A soft swimming tail has a pressurised chamber on each side, and it only bends if its middle can't stretch. Design that middle. It lies between two silicone skins and must flex 25 degrees each way, mostly within 40 mm of length, for many thousands of strokes. The chambers pull on it with up to 50 N along the tail.

X is measured from the tail's root and Y from its axis. The skins' edges stand at Y ±35 at X 0, ±27.5 at X 66 and ±26.1 at X 104. They bond directly to each other from X 0 to 3.5, and a fin blade begins at X 104. They also bond through the middle with studs 3.4 mm across, at X 10 to 90, pitch 10, and Y ±5 and ±15. The gap between the skins is 0.5 mm. It may get wet with sea water. Two a year.

I need a sheet that is stiff in its plane, bends easily and doesn't corrode. Acetal, 0.5 mm thick, does that, and a laser cuts it without a tool.

If all 25 degrees fall within 40 mm, the radius is 40 / 0.436 = 92 mm and the surface strain 0.25 / 92 = 0.27%, which is small for acetal. The weakest section is the last row of holes, at X 90: (52.7 - 4 x 4) x 0.5 = 18 mm², so 50 N gives 2.7 MPa.

The 36 holes are 4 mm across, which leaves 0.3 mm round each stud for adhesive. The outline stays 0.3 mm inside the skins' edges, the root bond and the blade, so it runs from X 3.8 to 103.7.

The part in build123d (millimetres):

```python
"""Centre layer."""

from functools import cache
from build123d import *

RIM = 3.5  # the skins' root bond ends at this X
PLAY = 0.3  # round a cut layer in its moulded seat
TAIL_WAIST = 66
TAIL_ROWS = [(0, 35, 26), (TAIL_WAIST, 27.5, 16.5), (135, 25, 8.3), (140, 22, 4.5)]  # X, half height of the skins' edges, and a thickness that this part doesn't use
TAIL_CELL_L = 135
CENTRE_T = 0.5
MESH_HOLE, MESH_PITCH = 4, 10
BLADE_FRONT = 104


def outline(corners):
    """A face through corners (x, y), or (x, y, radius) where they are round."""
    with BuildSketch() as sketch:
        with BuildLine():
            Polyline([c[:2] for c in corners], close=True)
        make_face()
        for x, y, radius in (c for c in corners if len(c) == 3):
            fillet(sketch.vertices().sort_by_distance((x, y, 0))[0], radius)
    return sketch.sketch.face()


def inset(face, amount):
    with BuildSketch() as sketch:
        add(face)
        offset(amount=-amount)
    return sketch.faces().sort_by(SortBy.AREA)[-1]


def both_sides(upper):
    """Corners above the X axis, and their mirror images."""
    return [*upper, *[(x, -y, *radius) for x, y, *radius in reversed(upper) if y]]


def tail_row(x):
    """Half height and thickness at x, from the rows on either side of it."""
    a, b = next(pair for pair in zip(TAIL_ROWS, TAIL_ROWS[1:]) if x <= pair[1][0])
    return [u + (v - u) * (x - a[0]) / (b[0] - a[0]) for u, v in zip(a[1:], b[1:])]


def tail_skin_outline(length, start=0):
    return outline(both_sides([(x, tail_row(min(x, TAIL_CELL_L))[0]) for x in (start, TAIL_WAIST, length)]))


def perforations():
    return [(x, y) for x in range(MESH_PITCH, BLADE_FRONT - MESH_PITCH // 2, MESH_PITCH) for y in (-1.5 * MESH_PITCH, -0.5 * MESH_PITCH, 0.5 * MESH_PITCH, 1.5 * MESH_PITCH)]


def perforated(face, thickness):
    with BuildPart() as layer:
        with BuildSketch():
            add(face)
            with Locations(*perforations()):
                Circle(MESH_HOLE / 2, mode=Mode.SUBTRACT)
        extrude(amount=thickness)
    return layer.part


@cache
def make_centre_layer():
    return perforated(inset(tail_skin_outline(BLADE_FRONT, RIM), PLAY), CENTRE_T)


result = make_centre_layer()
```
